- Job: close the radio bay in an airplane's belly, carry the radio gear out with it, and let warm air out.
- Datum: the body's seat plane, at the front edge of the recess, on the centre line.
- Recess: 40 mm wide for 51 mm, then narrowing to 28 mm at 73 mm. The belly skin lies 9 mm below the seat in front and 6 mm at the rear.
- A stiff plate, 32 mm wide, lies on its upper face from 1 to 52.5 mm. The plate's own tongue holds the front edge in the body.
- Magnet in the body, 5 x 2 mm, flush with the seat, at 68.5 mm.
- The plate carries 50 g centred at 16 mm and a 2.5 g receiver at 39 mm, in pull-ups of 5 g.
- Air outlet: 150 mm² or more, clear of the plate.
- Opened by hand, without tools; it lands on grass.
- Yearly need: 10,000.

This hatch is part of the airplane's skid, so it should give and spring back. I mould it in expanded polypropylene foam, with 0.3 mm of gap round the outline and an underside that follows the belly.

The plate's tongue holds the front, so the hatch needs only a magnet at the rear. In a 5 g pull-up the payload puts about 2.5 N x 20 / 72 = 0.7 N on it, and the receiver a little more. A pocket for a 5 x 2 mm magnet faces the one in the body.

The outlet is 22 x 9 mm, about 190 mm² with its rounded corners. It sits between 54 and 63 mm, behind the plate and ahead of the magnet. That size also admits a fingertip, so the same hole serves as the pull and no handle stands out to catch the grass. Its walls open downward by 2 degrees for the mould.

The part in build123d (millimetres):

```python
"""Belly hatch. It carries the receiver and the owner's controller out with it, and opens the way to the aileron plugs."""

import math
from bisect import bisect
from build123d import *

BODY_ROWS = [
    (0, 4.5, 28.5, 37.5, 33, 2, 2), (2, 9, 24.5, 41.5, 32.5, 2, 2), (8, 14.5, 19, 47, 32, 2.1, 2.1),
    (20, 21.5, 11.5, 52, 30, 2.5, 2.2), (40, 28, 5, 55, 28, 3.1, 2.4), (70, 31.5, 1, 57, 28, 3.4, 2.5),
    (110, 32.5, 0, 58, 28, 3.4, 2.5), (150, 32.5, 0, 59, 28, 3.4, 2.5), (190, 32, 1, 59, 29, 3.4, 2.5),
    (245, 30.5, 4, 57.5, 30, 3.6, 2.5), (280, 29.5, 6.5, 56, 31, 3.8, 2.5), (320, 27.5, 10, 55, 32, 3.8, 2.5),
    (360, 25.5, 14, 54.5, 33, 3.7, 2.5), (400, 23, 18, 54.5, 35, 3.4, 2.5), (440, 19.5, 22, 54.5, 37, 3, 2.5),
    (470, 15.5, 25, 54, 38, 2.7, 2.5), (490, 12, 27, 54, 39, 2.5, 2.5), (504, 9.5, 29, 54, 40, 2.5, 2.5)]
HUMP_ROWS = [(0, 1, 34, 3), (150, 10, 42, 3), (190, 15, 54, 3), (215, 19, 61.5, 3.4), (245, 20.5, 70.5, 3.8), (280, 20.5, 76, 3.8), (320, 19.5, 76, 3.8),
             (360, 16.5, 71.5, 3.6), (400, 12, 64, 3.2), (436, 9, 57.5, 2.8), (470, 11, 62, 2.2), (490, 10.5, 66, 2.2), (504, 9, 64, 2.4)]
HUMP_BLEND = 4.5
BODY_STATIONS = [0, 0.7, 2, 4, 7, 11, 16, 22, 30, 40, 52, 66, 82, 100, 120, 140, 158, 174, 188, 200, 212, 224, 238, 254, 272,
                 292, 312, 332, 352, 372, 390, 406, 421, 435, 448, 460, 472, 483, 494, 504]
FOAM_DRAFT = 2
GLUE = 0.1
HATCH_GAP = 0.3
MAGNET_D = 5
MAGNET_H = 2
BELLY_PLAN, BELLY_Z, BELLY_MAGNET_Y = [(20, 177), (20, 228), (14, 250)], 10, 245.5  # hatch under the radio bay
OUTLET_W, OUTLET_Y, OUTLET_L = 22, 235.5, 9  # in the belly hatch: lets the warm air out, and a finger in to pull
HANGING = (Align.CENTER, Align.CENTER, Align.MAX)


def between(rows, at):
    """The row at that station, on curves that pass through the rows and never overshoot them."""
    rates = [[(v - u) / (b[0] - a[0]) for u, v in zip(a, b)] for a, b in zip(rows, rows[1:])]
    slopes = [rates[0], *([2 * p * q / (p + q) if p * q > 0 else 0 for p, q in zip(a, b)] for a, b in zip(rates, rates[1:])), rates[-1]]
    k = min(max(bisect([r[0] for r in rows], at) - 1, 0), len(rows) - 2)
    h = rows[k + 1][0] - rows[k][0]
    t = (at - rows[k][0]) / h
    return [(1 + 2 * t) * (1 - t) ** 2 * a + t * (1 - t) ** 2 * h * p + t * t * (3 - 2 * t) * b + t * t * (t - 1) * h * q
            for a, b, p, q in zip(rows[k], rows[k + 1], slopes[k], slopes[k + 1])]


def closed_spline(points, corners=()):
    """A smooth curve through the points, closed by straight lines through the corners."""
    back = [points[-1], *corners, points[0]]
    curve = Edge.make_spline([Vector(p) for p in points], parameters=list(range(len(points))))
    return Wire([curve, *(Edge.make_line(a, b) for a, b in zip(back, back[1:]))])


def both_sides(plan, grow=0):
    """The whole outline of a plan whose left side is listed from front to rear."""
    left = [(x + grow, y + grow * ((k == len(plan) - 1) - (k == 0))) for k, (x, y) in enumerate(plan)]
    return left + [(-x, y) for x, y in left[::-1]]


def rounded_prism(outline, radius, z0, z1):
    with BuildPart() as shape:
        with BuildSketch(Plane.XY.offset(z0)) as plan:
            Polygon(*outline, align=None)
            fillet(plan.vertices(), radius)
        extrude(amount=z1 - z0)
    return shape.part


def oval_reach(angle, width, height, fullness):
    return (abs(math.cos(angle) / width) ** fullness + abs(math.sin(angle) / height) ** fullness) ** (-1 / fullness)


def body_section(rows, y, hump=None):
    """The left side of a section of the fuselage, run a little past the centre plane."""
    _, half, belly, back, mid, above, below = between(rows, y)
    points = []
    for angle in map(math.radians, [*range(-100, 0, 10), *range(0, 101, 5 if hump else 10)]):
        reach = oval_reach(angle, half, *((back - mid, above) if angle > 0 else (mid - belly, below)))
        if hump and angle > 0:
            _, width, crown, fullness = between(hump, y)
            bulge = oval_reach(angle, width, crown - mid, fullness)
            reach = max(reach, bulge) + max(HUMP_BLEND - abs(reach - bulge), 0) ** 2 / (4 * HUMP_BLEND) * min(angle / 0.5, 1)
        points.append((reach * math.cos(angle), y, mid + reach * math.sin(angle)))
    return points


BELLY_AT = Pos(0, BELLY_PLAN[0][1], BELLY_Z)

front, rear = BELLY_PLAN[0][1], BELLY_PLAN[-1][1]
keels = [body_section(BODY_ROWS, y, HUMP_ROWS)[1:9] for y in BODY_STATIONS if front - 25 < y < rear + 25]
belly = Solid.make_loft([closed_spline([(-x, y, z) for x, y, z in k[:0:-1]] + k) for k in keels])
with BuildPart() as hatch:
    with Locations(BELLY_AT.inverse()):
        add(belly)
        add(rounded_prism(both_sides(BELLY_PLAN, -HATCH_GAP), 0.8, -3, BELLY_Z), mode=Mode.INTERSECT)
    with BuildSketch():
        with Locations((0, OUTLET_Y - front)):
            RectangleRounded(OUTLET_W, OUTLET_L, 3)
    extrude(amount=-BELLY_Z, taper=-FOAM_DRAFT, mode=Mode.SUBTRACT)
    with Locations((0, BELLY_MAGNET_Y - front)):
        Cylinder((MAGNET_D + GLUE) / 2, MAGNET_H, align=HANGING, mode=Mode.SUBTRACT)

result = hatch.part
```
